A paint pump's inlet valve lies level, and this cage must guide its 12.7 mm ball, stop it after 2 mm of lift and back its spring. Measured from the seat's face into the pump, the shut ball's centre is at 3.8 mm; the spring, 8 mm outside with 0.5 mm wire, starts on the ball at 9.1 mm and is 7.4 mm long there; the 16 mm bore has its floor at 19 mm, where a 6 mm passage leads on through a 9.5 mm recess. The pump moves only 0.79 ml a stroke and must draw paint when dry, so spare room in the bore has to be filled. It lives in paint, water and white spirit. Required: 30,000 a year.

Acetal bears these liquids and moulds cleanly, so the cage is one moulding. Three fins, 1.8 mm thick, are a light press in the bore, 16.09 mm across at the floor end. They taper by 0.6 degrees towards the seat and stop 0.6 mm short of it. Their inner edges guide the ball with about 0.4 mm of play.

At 16.5 mm the fins become arms, 2.5 mm thick, which back the spring. They carry a central post, 3.5 mm at its root, whose tip at 12.1 mm meets the ball after 2 mm.

A ring from 11.5 to 19 mm fills the space outside the spring. It takes up about 0.8 ml, as much as a whole stroke. Its 9.5 mm bore still leaves about 33 mm² past post, arms and spring, more than the passage's 28 mm².

CAD program (CadQuery, mm):

```python
"""Inlet cage. Its ring fills the dead room round the spring, so that the dry pump draws paint."""

from math import sqrt
import cadquery as cq

INLET_BALL = 12.7
INLET_LIFT = 2
INLET_SEAT = (14, 8, 10.4, 5)
INLET_CAGE = (16, 19, 3.5)
CAGE_BASE, CAGE_FIN, CAGE_GAP, CAGE_RING = 2.5, 1.8, 0.6, (9.5, 11.5)


def turn(*outline):
    """Revolves an outline of (diameter, z) corners, closed along the axis."""
    corners = [(0, outline[0][1]), *outline, (0, outline[-1][1])]
    return (
        cq.Workplane("XZ")
        .polyline([(d / 2, z) for d, z in corners])
        .close()
        .revolve(360, (0, 0, 0), (0, 1, 0))
    )


def seated(ball, seat):
    """The height of a ball's centre over the face of its seat."""
    return ball / sqrt(2) - seat[2] / 2


def ball_cage(ball, lift, seat, cage):
    """Three fingers guide the ball, the arms seat its spring, and the post limits its lift. z = 0 is the seat's face."""
    outside, length, post = cage
    fins = (
        cq.Sketch()
        .parray(outside / 2, 0, 360, 3)
        .rect(outside, CAGE_FIN)
        .reset()
        .circle(outside / 2 + 0.045, mode="i")
        .clean()
    )
    top = cq.Plane(origin=(0, 0, length), xDir=(1, 0, 0), normal=(0, 0, -1))
    return (
        cq.Workplane(top)
        .placeSketch(fins)
        .extrude(length - CAGE_GAP, taper=0.6)
        .cut(turn((ball + 0.5, 0), (ball + 0.15, length - CAGE_BASE)))
        .union(turn((post - 0.3, seated(ball, seat) + ball / 2 + lift), (post, length)))
    )


(outside, length, _), (inside, low) = INLET_CAGE, CAGE_RING
result = (
    turn((outside - 0.4, low), (outside - 0.2, length))
    .cut(turn((inside + 0.2, low), (inside, length)))
    .union(ball_cage(INLET_BALL, INLET_LIFT, INLET_SEAT, INLET_CAGE))
)
```
